This is one half of the silver fork in a toy robot's elbow; the left arm's fork is the right one's turned over. It joins the upper arm to a ribbed block that turns 90° with the forearm. We need 200,000 a year.

Origin on the elbow axis at the seam with the other half; z toward your half, x up the arm.
- Block: 32 mm across, ends at z = ±15. Its bore is 24.6 mm wide from z = 9.3; below lies a web with an 8.4 mm hole.
- Click spring: z = 4 to 9, with a bore of 8.3 mm across two flats 5.7 mm apart. Your part must stop it turning, at 0.35 N m.
- Other half: brings a 2.6 mm tapping screw up the axis from a seat at z = -2.1.
- Forearm: a 5.3 mm peg on the axis, tip at z = 14.6.
- Upper arm: its mouth, at x = 24, is 26.2 mm wide and 17.1 mm deep from the seam. Inside, at x = 32.2, y = ±6.5, stand ribbed posts of 8.4 mm (right arm) or tubes of up to 8.6 mm (left).

Five neighbours meet on or near one axis, so I put all their seats into one moulding. It is ABS, sprayed silver, and every feature lies along z, so the mould needs no slides.

The cheek lies between z = 15.3 and 17, which clears the block by 0.3 mm. From it a post 8 mm across, with flats 5.4 mm apart, runs down through the spring to z = -2.1. There it meets the other half's seat, and its 2.1 mm pilot takes the screw. A ring of 24.1 mm diameter turns in the block's bore, but it doesn't keep side loads off the post. Along the arm the post has 0.15 mm to spare in the web's hole and the ring at least 0.21 mm in the bore, so the block meets the post before the ring, which helps only once the post has given way by 0.06 mm. Across the arm the post's flats leave it 0.21 mm too, and post and ring take the load together.

The forearm's peg runs in a 5.6 mm bore in the cheek's outer face.

Upward, the stem is a hollow box 26 mm wide with 1.7 mm walls. Two 8.8 mm holes fit over the upper arm's posts or tubes, and a 3 mm collar stands 0.4 mm off its mouth.

The part in CadQuery (millimetres):

```python
"""Elbow key stem."""

import math
import cadquery as cq

DRAFT, RIB_DRAFT, SHUT_OFF = 1, 0.6, 3  # the last where the halves of a mould shut on each other
GAP = 0.1
PLAY = 0.2
PILOT = 2.1
WELL_D = 8
WELL_BORE = 5.4
UPPER_ARM = 60
KEY_D, KEY_FLATS = 8, 5.4
DRUM_D = 32
DRUM_BORE = 24.6
FORK_RING_Z = 9.5
TONGUE_T = 4
FORK_Z = 15.3
UPPER_BOX = (37, 36, 22)
UPPER_SCREWS = [(-6.5, -27.8), (6.5, -27.8)]
STEM_W, STEM_DEPTH, STEM_END, STEM_WALL = 26, 34, 38.5, 1.7
STEM_HOLE_D = WELL_D + 0.8
ELBOW_PEG_Z = 14.6


def lean(length, draft):
    return length * math.tan(math.radians(draft))


def prism(x0, x1, y0, y1, z0, z1, draft=DRAFT):
    """A block from z0 to z1. It narrows on the way by the draft, or widens if that is negative."""
    inward = 2 * lean(abs(z1 - z0), draft)
    return (
        cq.Workplane("XY", origin=((x0 + x1) / 2, (y0 + y1) / 2, z0))
        .rect(x1 - x0, y1 - y0)
        .workplane(offset=z1 - z0)
        .rect(x1 - x0 - inward, y1 - y0 - inward)
        .loft(ruled=True)
    )


def rod(d, z0, z1, draft):
    """A round of diameter d at z0, which narrows toward z1 by the draft."""
    length = z1 - z0
    return cq.Workplane(
        obj=cq.Solid.makeCone(d / 2, d / 2 - lean(length, draft), length, cq.Vector(0, 0, z0), cq.Vector(0, 0, 1))
    )


# Half of the silver fork round the elbow's block; +x runs up into the upper arm.
r, seat, top = STEM_W / 2, UPPER_ARM - UPPER_BOX[1], STEM_DEPTH / 2
root = top - 1  # the features under the cheek end inside it


def stem_outline(inward):
    return (
        cq.Sketch()
        .rect(STEM_END + r - 2 * inward, STEM_W - 2 * inward)
        .vertices("<X")
        .fillet(r - GAP - inward)
        .reset()
    )


stem = (
    cq.Workplane("XY", origin=((STEM_END - r) / 2, 0, 0))
    .placeSketch(stem_outline(0), stem_outline(lean(top, DRAFT)).moved(cq.Location(cq.Vector(0, 0, top))))
    .loft(ruled=True)
)
stem = stem.union(prism(seat - 3.4, seat - 0.4, -r - 1, r + 1, 0, top))  # collar against the upper arm

# The room for the block under a cheek.
stem = stem.cut(prism(-DRUM_D, DRUM_D / 2 + 0.4, -DRUM_D, DRUM_D, FORK_Z, -1, -SHUT_OFF))

pocket_x0, pocket_x1 = DRUM_D / 2 + 3, STEM_END + 4
pocket_outline = (
    cq.Sketch().rect(pocket_x1 - pocket_x0, STEM_W - 2 * STEM_WALL).vertices().fillet(1.2).reset()
)
stem_pocket = (
    cq.Workplane("XY", origin=((pocket_x0 + pocket_x1) / 2, 0, 0))
    .placeSketch(pocket_outline)
    .extrude(FORK_Z, taper=RIB_DRAFT)
    .faces(">Z")
    .edges()
    .fillet(0.8)
)
stem = stem.cut(stem_pocket)

# The post in the middle of the cheek: a round with two flats, which carries a click spring.
key_z = -TONGUE_T / 2 - GAP
key = (
    rod(KEY_D, key_z, root, -0.5)
    .intersect(prism(-KEY_D, KEY_D, -KEY_FLATS / 2, KEY_FLATS / 2, key_z, root, -0.5))
    .cut(rod(PILOT, key_z, 16, RIB_DRAFT))
)

# The ring in the block's bore.
ring_r = DRUM_BORE / 2 - 0.25
ring_lean = lean(root - FORK_RING_Z, DRAFT)
ring = (
    cq.Workplane("XZ")
    .polyline(
        [
            (ring_r - 1.75, FORK_RING_Z),
            (ring_r, FORK_RING_Z),
            (ring_r + ring_lean, root),
            (ring_r - 1.75 - ring_lean, root),
        ]
    )
    .close()
    .revolve(360, (0, 0, 0), (0, 1, 0))
)

stem = stem.union(key).union(ring).union(rod(WELL_D + 1.2, ELBOW_PEG_Z - 2.2, root, -DRAFT))

# The bore in which the forearm's peg turns.
stem = stem.cut(rod(WELL_BORE + PLAY, ELBOW_PEG_Z - 0.6, top, -RIB_DRAFT))

screw_holes = (
    cq.Workplane("XY", origin=(0, 0, FORK_Z - 1))
    .pushPoints([(UPPER_ARM + y, x) for x, y in UPPER_SCREWS])
    .circle(STEM_HOLE_D / 2)
    .extrude(top - FORK_Z + 1)
)
stem = stem.cut(screw_holes)

result = stem
```
